Two people lift a 60 kg outdoor robot by four grips, two on each side. Please design the grip.

It stands on a sheet facet at 48° to the horizontal, over two 5.5 mm holes 80 mm apart on a level line. Take the facet's outer face, midway between the holes, as datum. The wall there is 4.9 mm thick including its reinforcement, and a 1 mm sealing washer goes under anything that clamps from inside. Only the inside is accessible for fixing once the grip is in place.

Worst case is half the robot on one grip: 300 N straight up, which is 223 N along the facet and 200 N away from it. Leave at least 20 mm for fingers. It sees rain, grit and gloved hands. 800 a year.

The grip is one 9.525 mm rod of 304, bent twice and polished. It needs no paint that hands would wear off, and no welds.

The legs stand 80 mm apart, over the holes. The rod's centre is 27 mm above the facet, which leaves 22 mm beneath it and 70 mm between the legs. The height is snug for a thick glove; more would raise the bending at the feet. The width takes three gloved fingers, not four, which need about 100 mm. So each person must lift with both hands, one on each grip of a side, at about 150 N a hand. Four would need holes and legs 110 mm apart, but inside, the rear facets have only about 110 mm between bulkhead and corner, too little for the screws and the reinforcement. Nor would wider legs let one hand lift a side: that is 30 kg, and each grip stands well off the robot's middle, so the robot would tip.

Each end is tapped M5, 9.5 mm deep, and held by a screw from inside. An M5 × 12 passes 5.9 mm of wall and washer and engages 6 mm. The bends have a 15 mm radius, which leaves 12 mm of straight leg for the thread.

Along the facet, each foot bends with 112 N × 27 mm = 3,000 N mm, or 38 MPa at the tapped section. Prying and direct pull put about 730 N on each screw, 52 MPa.

CAD program (OpenSCAD, mm):

```openscad
// Handle.

$fn = 96;

HANDLE_SPAN = 80;
HANDLE_RISE = 27;
HANDLE_D = 9.525;
HANDLE_BEND = 15;
THREAD = 5;
PITCH = 0.8;
THREAD_DEPTH = 9.5;
eps = 0.01;

x = HANDLE_SPAN / 2;

// Blind threads: the core hole runs three pitches further and ends in the drill's point.
module tapped(m, pitch, depth) {
    core = (m - pitch) / 2;
    floor_z = depth + 3 * pitch;
    rotate_extrude()
        polygon([
            [0, -eps], [m / 2, -eps], [m / 2, depth], [core, depth],
            [core, floor_z], [0, floor_z + core * tan(20)]
        ]);
}

module leg() {
    translate([x, 0, 0])
        cylinder(d = HANDLE_D, h = HANDLE_RISE - HANDLE_BEND);
    translate([x - HANDLE_BEND, 0, HANDLE_RISE - HANDLE_BEND])
        rotate([90, 0, 0])
            rotate_extrude(angle = 90)
                translate([HANDLE_BEND, 0])
                    circle(d = HANDLE_D);
}

module grip() {
    translate([HANDLE_BEND - x, 0, HANDLE_RISE])
        rotate([0, 90, 0])
            cylinder(d = HANDLE_D, h = HANDLE_SPAN - 2 * HANDLE_BEND);
}

difference() {
    union() {
        leg();
        mirror([1, 0, 0]) leg();
        grip();
    }
    for (side = [-1, 1])
        translate([side * x, 0, 0])
            tapped(THREAD, PITCH, THREAD_DEPTH);
}
```
